A vacuum pump stands on four rubber mounts so that it doesn't shake the bench. This part ties the mounts together underneath and lies in the pump's oil tray. Positions are x/y in mm from its centre.

- Mounts: centres at ±88/±157. Each has a steel flange 3 mm thick, 62 mm wide and 90 mm long in y, held by two M6 x 8 screws from above, 36 mm either side of its centre in y. The flange keeps its full width over the middle 46 mm and narrows from there to 20 mm at each end.
- Transport fixings: 6 mm, at ±108/±200.
- Tray: a flat plastic floor, 293 x 618 mm between its walls. The part lies on it loose, and nothing may dig into it.
- Load: 46 kg on the four mounts, or 113 N each on average.
- Surroundings: drips of mineral oil and damp room air.
- The maker's deburring drum takes nothing longer than 400 mm.
- 4,000 are needed a year.

This plate must hold four mounts in place and lie flat on a plastic floor. Mild steel S235, laser-cut and tapped, does both in one flat piece.

Thickness follows from the screws. An M6 x 8 passes 3 mm of flange and reaches 5 mm into the plate. At 6 mm thick, the plate gives it five turns of thread and keeps its tip 1 mm above the tray.

The outline is 254 x 440 mm with 2 mm corners. It reaches 8 mm past the mount flanges at the sides and 18 mm past them at the ends. Eight holes take the mount screws, and four more, clear of the flanges, serve for transport.

Nothing fastens the plate to the tray. Its own 5.3 kg and the pump's weight hold it, and the tray's floor stays free of holes.

At 440 mm it is too long for the drum. Left as cut, burrs underneath would dig into the tray's floor, and sharp edges could cut the hands that lift the plate in or out. So its edges are broken by 0.3 mm with a hand tool, round the outline on both faces and round the holes underneath. A powder coat keeps off rust, with the threads masked.

CAD program (CadQuery, mm):

```python
"""Lower plate."""

import cadquery as cq

PLATE_W, PLATE_L, PLATE_T = 254, 440, 6
EDGE_BREAK = 0.3  # by hand tool, as the plate is too long for the drum
MOUNT_PITCH = 72
MOUNTS = [(x, y) for x in (-88, 88) for y in (-157, 157)]
MOUNT_SCREWS = [(x, y + s * MOUNT_PITCH / 2) for x, y in MOUNTS for s in (-1, 1)]
TRANSIT_HOLES = [(x, y) for x in (-108, 108) for y in (-200, 200)]

result = (
    cq.Workplane("XY")
    .box(PLATE_W, PLATE_L, PLATE_T, centered=(True, True, False))
    .edges("|Z")
    .fillet(2)
    .faces(">Z").edges()
    .chamfer(EDGE_BREAK)
    .copyWorkplane(cq.Workplane("XY", origin=(0, 0, PLATE_T)))
    .pushPoints(MOUNT_SCREWS + TRANSIT_HOLES)
    .hole(6)
    .faces("<Z").edges()  # outline and holes, which lie on the tray's floor
    .chamfer(EDGE_BREAK)
)
```
